Oil, air and a control cable enter a punch press through a port in its frame. Design the plate that closes this port and holds the connections.

- The port is 120 mm wide and 130 mm high, in a flat steel wall 50 mm thick.
- An upright rib is welded to the outside of the wall. Seen from outside it stands to the right of the port, its near face 95 mm from the port's middle, and it runs past the port above and below.
- Three bulkhead couplings with G3/4 male threads carry oil pressure at 250 bar, oil return and air at 6 bar. Each has a collar of 38 mm that seats on the outside, and its threaded tail reaches into the port.
- One panel socket has a neck of 22 mm, a collar of 30 mm and a clamp nut behind.
- The pipes inside are bent to suit the plate.
- Hoses are connected from outside, so the couplings must not turn loose or bend the plate by hand force.
- Surroundings: oil mist and dust.
- Quantity: 40 a year.

The plate must close the port and give four connections a firm seat. It is 160 x 170 mm, so it laps the port by 20 mm all round. Its right edge lies 80 mm from the middle, which leaves 15 mm for the rib's weld. A plate 190 mm wide would touch the rib and ride up on the weld.

I make it 5 mm thick so that the couplings can screw straight into it. That gives 5 / 1.814 = 2.8 turns of G3/4 thread; a 2 mm sheet would give only one.

The connections stand in two rows, 28 mm to each side of the middle, 30 mm above it and 32 mm below. Neighbouring coupling collars are then 18 mm apart. Behind the plate their tails stay about 19 mm clear of the port's sides. The socket's hole is 22.5 mm, for its neck of 22 mm.

Three like couplings could be swapped, and oil at 250 bar on the air coupling could burst the air line. So I order them with different 24 degree cone ends for their hoses: 20S (M30 x 2) for pressure, 18L (M26 x 1.5) for return and 15L (M22 x 1.5) for air. A hose's nut does not start on a larger thread, and slides loose over a smaller one. The hoses' designer is asked for ends to match.

The plate names each coupling too: P for pressure and T for return, to the tank, stand above theirs, and AIR below its own. The laser cuts these letters through along with the outline. They lie over the wall and not over the port, so they let no dust in.

Two M6 screws hold the plate, 70 mm to each side. Their threads lie 10 mm outside the port, in solid wall; the wall's designer is asked to put them there.

S235 is laser-cut, tapped and painted. At 40 a year nothing here repays a tool.

The model, in build123d:

```python
"""Service plate, in the press's coordinates: z is up, the port's middle lies at x = -370, z = 445, and the wall's outer face at y = 325. Seen from outside, -x is to the right."""

from build123d import *

UP = (0, 0, 1)
RIGHT = (1, 0, 0)
FAR = (0, 1, 0)
FRAME_Y = 325
CHUTE_W = 120
CHUTE_PORT = (380, 510)
SERVICE_T = 5
RAM_X = -370
SOCKET_NECK = 22
BUTTON = "ISO7380"
FLUSH = "ISO10642"
CLEARANCE = {4: 4.5, 5: 5.5, 6: 6.6, 8: 9, 10: 11, 12: 13.5, 16: 17.5, 20: 22}
CAP_HEAD = {4: 7, 5: 8.5, 6: 10, 8: 13, 10: 16, 12: 18, 16: 24, 20: 30, 30: 45}


def aim(point, way, across=None):
    """The place at point whose z axis runs along way."""
    return Location(Plane(origin=point, z_dir=way, x_dir=across))


class Bolts:
    def __init__(self, kind, d, length, places):
        self.kind, self.d, self.length, self.places = kind, d, length, places


def bolts(kind, d, length, way, points):
    return Bolts(kind, d, length, [aim(p, way) for p in points])


def row(count, pitch, middle=0):
    return [middle + pitch * (k - (count - 1) / 2) for k in range(count)]


def about(middle, size):
    return middle - size / 2, middle + size / 2


SERVICE_BOLTS = bolts(BUTTON, 6, 12, FAR, [(RAM_X + u, FRAME_Y + SERVICE_T, sum(CHUTE_PORT) / 2) for u in row(2, CHUTE_W + 20)])
ADD = Mode.ADD
CUT = Mode.SUBTRACT
BASED, HUNG = (Align.CENTER, Align.CENTER, Align.MIN), (Align.CENTER, Align.CENTER, Align.MAX)
WAYS = {"X": RIGHT, "Y": FAR, "Z": UP}


def section_plane(axis, at):
    """Sections along X are drawn in (y, z), along Y in (x, z), along Z in (x, y)."""
    return {"X": Plane.YZ.offset(at), "Y": Plane.XZ.offset(-at), "Z": Plane.XY.offset(at)}[axis]


def outline(points, plane=Plane.XY):
    """A polygon; a third number rounds that corner, or chamfers it if it is negative."""
    with BuildSketch(plane) as s:
        Polygon(*[q[:2] for q in points], align=None)
        for u, v, r in (q for q in points if len(q) == 3 and q[2]):
            (fillet if r > 0 else chamfer)(s.vertices().sort_by_distance((u, v, 0))[0], abs(r))
    return s.sketch


def rectangle(u, v, r=0):
    return [(u[0], v[0], r), (u[1], v[0], r), (u[1], v[1], r), (u[0], v[1], r)]


def prism(points, axis, span, mode=ADD):
    extrude(outline(points, section_plane(axis, min(span))), abs(span[1] - span[0]), dir=WAYS[axis], mode=mode)


def rod(d, axis, span, *centres, mode=ADD):
    """Round bosses or bores along an axis."""
    with BuildSketch(section_plane(axis, min(span))) as s:
        with Locations(*(centres or [(0, 0)])):
            Circle(d / 2)
    extrude(s.sketch, abs(span[1] - span[0]), dir=WAYS[axis], mode=mode)


def clear(*groups, sink=0):
    """Clearance holes, countersunk for flush screws, counterbored by sink for cap screws."""
    for b in groups:
        with Locations(*b.places):
            Cylinder(CLEARANCE[b.d] / 2, b.length, align=HUNG, mode=CUT)
            if b.kind == FLUSH:
                Cone(b.d / 2, 1.12 * b.d, 0.62 * b.d, align=HUNG, mode=CUT)
            if sink:
                Cylinder(CAP_HEAD[b.d] / 2 + 1, sink, align=BASED, mode=CUT)


*COUPLING_PLACES, PACK_SOCKET = [(RAM_X + u, sum(CHUTE_PORT) / 2 + v) for v in (30, -32) for u in (-28, 28)]  # return, pressure, air; the power pack's control cable
NAMES = (("T", CHUTE_PORT[1] + 5), ("P", CHUTE_PORT[1] + 5), ("AIR", CHUTE_PORT[0] - 15))  # of the couplings, and the height of their feet: over the wall, clear of the port
LETTER_W, LETTER_PITCH = 8, 12
LETTERS = {  # stencils, whose middles stay joined to the plate
    "A": [(0, 0), (2, 0), (2, 8), (6, 8), (6, 5), (4, 5), (4, 3), (6, 3), (6, 0), (8, 0), (8, 10), (0, 10)],
    "I": [(3, 0), (5, 0), (5, 10), (3, 10)],
    "P": [(0, 0), (2, 0), (2, 8), (6, 8), (6, 5), (4, 5), (4, 3), (8, 3), (8, 10), (0, 10)],
    "R": [(0, 0), (2, 0), (2, 8), (6, 8), (6, 5), (4, 5), (4, 3), (5.6, 0), (8, 0), (6.4, 3), (8, 3), (8, 10), (0, 10)],
    "T": [(3, 0), (5, 0), (5, 8), (8, 8), (8, 10), (0, 10), (0, 8), (3, 8)]}

y = (FRAME_Y, FRAME_Y + SERVICE_T)
with BuildPart() as p:
    prism(rectangle(about(RAM_X, CHUTE_W + 40), about(sum(CHUTE_PORT) / 2, 170), 8), "Y", y)  # clear of the rib's weld
    rod(26.44, "Y", y, *COUPLING_PLACES, mode=CUT)  # G3/4
    rod(SOCKET_NECK + 0.5, "Y", y, PACK_SOCKET, mode=CUT)
    clear(SERVICE_BOLTS)
    for (name, foot), (middle, _) in zip(NAMES, COUPLING_PLACES):
        for letter, u in zip(name, row(len(name), LETTER_PITCH)):  # read from outside, toward -x
            prism([(middle - u + LETTER_W / 2 - a, foot + b) for a, b in LETTERS[letter]], "Y", y, CUT)

result = p.part
```
